An emergency stop button sits beside the tail of a roller conveyor, facing up, where a worker can strike it. Design the piece that carries its box on the conveyor's side rail.

Interfaces:
- the box is 100 mm along the rail, 112 mm across it and 70 mm high, with four M5 threads in its base, 9 mm deep, at 28 mm along and 36 mm across from its middle;
- a cable gland 16 mm across sticks out 9 mm from the middle of the base;
- the rail is a painted tube of S235 steel, 40 mm wide and 120 mm high with a 1.5 mm wall; its outer face is flat and upright, and may be welded;
- the box's base lies 12 mm above the rail's lower edge.

The box must not rub on the rail. Somebody may lean on it with 500 N. Nothing may stand out beyond the box to catch clothing. One is fitted to each machine, 24 a year.

Leaning puts 500 N about 59 mm out from the bracket's inner edge, which is 29.5 N·m at its weld. The flat plate itself takes this without a gusset: between its rounded corners the welded edge is 92 wide and 6 thick, so its modulus is 552 mm³ and the stress is 53 MPa in S235.

The rail's wall alone would not take it. Each millimetre of weld would bring 321 N·mm; even if the wall above and below the plate shared this equally, 160 N·mm on a 1.5 mm wall is about 430 MPa, and S235 yields at 235. So the bracket is welded to a backing plate of S235, 100 long, 110 high and 4 thick, on the middle of the rail's outer face. The backing plate is stressed to 111 MPa, and passes the load on as about 290 N at each of the rail's top and bottom walls.

The bracket is welded to the backing plate first, along its top, with a fillet of 2 mm throat that fits the 3 mm behind the box. Levered about the bracket's underside, 6 mm down, the 29.5 N·m pulls this weld with 53 N/mm, which is 27 MPa. The backing plate is then welded to the rail along its top and both ends. Its lower edge stays unwelded: a leg's pad stands out 5 mm below it, too close for a torch, and leaning only presses that edge on the rail.

The plate measures 100 × 115. Along the rail it is as long as the box, and its outer edge is level with the box's. Towards the rail it is 3 mm longer, and that strip keeps the box off the backing plate and 7 mm from the rail. The backing plate rises 33 mm above the box, but lies flat on the rail with its top edge welded down, so clothing can't catch on it. Corners of 4 mm radius on both plates leave nothing sharp.

Four 5.5 mm holes match the box's threads, with the screws driven from below. An M5 × 12 screw passes through 6 mm of plate and has 6 mm left for thread. The gland drops through an 18 mm hole in the middle. The bracket is one laser cut, with no bend, and the backing plate is a second.

The model, in build123d:

```python
"""Tail stop bracket."""

from build123d import *

def grid(xs, ys):
    return [(x, y) for x in xs for y in ys]


def frame(x0, x1, y0, y1, radius=0):
    """The corners of a rectangle."""
    return [(x, y, radius) if radius else (x, y) for x, y in ((x0, y0), (x1, y0), (x1, y1), (x0, y1))]


CLEAR = {3: 3.4, 4: 4.5, 5: 5.5, 6: 6.6, 8: 9, 10: 11, 12: 13.5, 16: 17.5}
STOP_BOX = (100, 112, 70)
STOP_SCREWS = grid((-28, 28), (-36, 36))
STOP_PLATE_T = 6
STOP_WAY = 18
BACKING = (100, 110, 4)  # width, height, thickness; welded to the rail's outer face along its top and ends
BACKING_Z = 54  # its middle, and the rail's, above the bracket's underside


def outline(corners):
    """A sketch through corners (x, y) or (x, y, radius)."""
    with BuildSketch(mode=Mode.PRIVATE) as sketch:
        with BuildLine():
            Polyline([c[:2] for c in corners], close=True)
        make_face()
        for x, y, radius in (c for c in corners if len(c) > 2):
            fillet(sketch.vertices().sort_by_distance((x, y, 0))[0], radius)
    face = sketch.sketch.face()
    return face if face.normal_at().Z > 0 else -face


STOP_HOLES = [(CLEAR[5], STOP_SCREWS), (STOP_WAY, [(0, 0)])]
corners = frame(-STOP_BOX[0] / 2, STOP_BOX[0] / 2, -STOP_BOX[1] / 2, STOP_BOX[1] / 2 + 3, 4)
t = STOP_PLATE_T
holes = STOP_HOLES
windows = ()

with BuildPart() as part:
    with BuildSketch():
        add(outline(corners) if isinstance(corners, list) else corners)
        for d, places in holes:
            with Locations(*places):
                Circle(d / 2, mode=Mode.SUBTRACT)
        if windows:
            add(list(windows), mode=Mode.SUBTRACT)
    extrude(amount=t)
    # The backing plate stands between the bracket's inner edge and the rail
    width, height, thick = BACKING
    with BuildSketch(Plane.XZ.offset(-STOP_BOX[1] / 2 - 3 - thick)):
        with Locations((0, BACKING_Z)):
            RectangleRounded(width, height, 4)
    extrude(amount=thick)

result = part.part
```
